In our strap tensioner a powered wheel pushes the upper strap forward, and this small anvil under it must keep the lower strap from moving.

It sits in an M18 × 1 through-hole in the base's foot and goes in from below. Heights are from the sole: the foot's top is at 9.4 mm, and the gripping points must reach 10.4 mm. The wheel above has a radius of 17.5 mm and is 16.5 mm wide. Nothing may project below the sole. A 1.6 mm wire lies along the strap's direction in a groove 2.6 mm deep, and has to stop the anvil turning.

Strap slides on sideways, so its edge must not catch. Load: 12 kN down and 4.6 kN along the strap at overload. Stores staff replace it with hand tools. 3,000 a year.

Twelve kilonewtons on a thread 18 mm across and nearly 9 mm long is about 25 MPa in shear, so the hole's thread is ample. What matters is the top face.

It is 13 mm across and covered in vee teeth. Grooves 0.9 mm wide run across the strap with no land between them and leave sharp ridges. A second set along the strap, at 1.2 mm pitch, cuts these into edges 0.3 mm long, which dig in where plain steel would slide. A 25° cone round the face starts just below the foot's top, so the strap's edge rides up it.

The plug is 10.1 mm high and sits 0.3 mm inside the sole. A 1.7 mm slot right across its bottom takes the wire, and a screwdriver. The wire fits at every half turn, so height can be set in 0.5 mm steps.

I turn and mill it from O1 tool steel and induction harden the head to 60 HRC. The teeth are not ground, so they stay sharp.

The model, in FreeCAD:

```python
"""Gripper plug, drawn from its own bottom, which sits 0.3 above the sole. SHAFT_HEIGHT and LOCK_GROOVE are from the sole."""

import FreeCAD as App
import Part
from FreeCAD import Vector
from math import cos, radians, sin, tan


def polar(radius, angle):
    return radius * cos(radians(angle)), radius * sin(radians(angle))


SHAFT_HEIGHT = 28
PLUG_D = 18
PLUG_PITCH = 1
LOCK_GROOVE = 2.6
TOOTH_FLANK, TOOTH_EDGE = 30, 0.3
WHEEL_R = 17.5
EMPTY_GAP, PLUG_BOTTOM, PLUG_SLOT = 0.1, 0.3, 1.7
PLUG_FACE_D, PLUG_CONE = 13, 25  # the cone rises from under the foot's top and leads the strap on to the teeth
PLUG_HEIGHT, PLUG_HEAD = SHAFT_HEIGHT - WHEEL_R - EMPTY_GAP - PLUG_BOTTOM, (PLUG_D - PLUG_FACE_D) / 2 * tan(radians(PLUG_CONE))
PLUG_GROOVE, PLUG_GROOVES = 0.9, (16, 10)  # their width; how many run across the strap and along it

PLUG_PROFILE = [
    (PLUG_D - 2 * PLUG_PITCH, 0),
    (PLUG_D, PLUG_PITCH),
    (PLUG_D, PLUG_HEIGHT - PLUG_HEAD),
    (PLUG_FACE_D, PLUG_HEIGHT),
]

PLUG_PITCHES, PLUG_TOOTH = (PLUG_GROOVE, PLUG_GROOVE + TOOTH_EDGE), PLUG_GROOVE / 2 / tan(radians(TOOTH_FLANK))

X, Y, Z = Vector(1, 0, 0), Vector(0, 1, 0), Vector(0, 0, 1)

profile = [(0, 0), *[(d / 2, z) for d, z in PLUG_PROFILE], (0, PLUG_HEIGHT), (0, 0)]
plug = Part.Face(Part.makePolygon([Vector(r, 0, z) for r, z in profile])).revolve(Vector(0, 0, 0), Z, 360)

groove = [(0, 0), *[polar(1.2 * PLUG_GROOVE, 90 + a) for a in (-TOOTH_FLANK, TOOTH_FLANK)], (0, 0)]
for across, along, pitch, count in zip((X, Y), (Y, X), PLUG_PITCHES, PLUG_GROOVES):
    start = Z * (PLUG_HEIGHT - PLUG_TOOTH) - along * PLUG_D
    grooves = []
    for i in range(count):
        middle = start + across * ((i - (count - 1) / 2) * pitch)
        face = Part.Face(Part.makePolygon([middle + across * u + Z * v for u, v in groove]))
        grooves.append(face.extrude(along * (2 * PLUG_D)))
    plug = plug.cut(grooves[0].multiFuse(grooves[1:]).removeSplitter())

slot_top = LOCK_GROOVE - PLUG_BOTTOM
plug = plug.cut(Part.makeBox(2 * PLUG_D, PLUG_SLOT, 2 * slot_top, Vector(-PLUG_D, -PLUG_SLOT / 2, -slot_top)))

result = plug.removeSplitter()
Part.show(result)
```
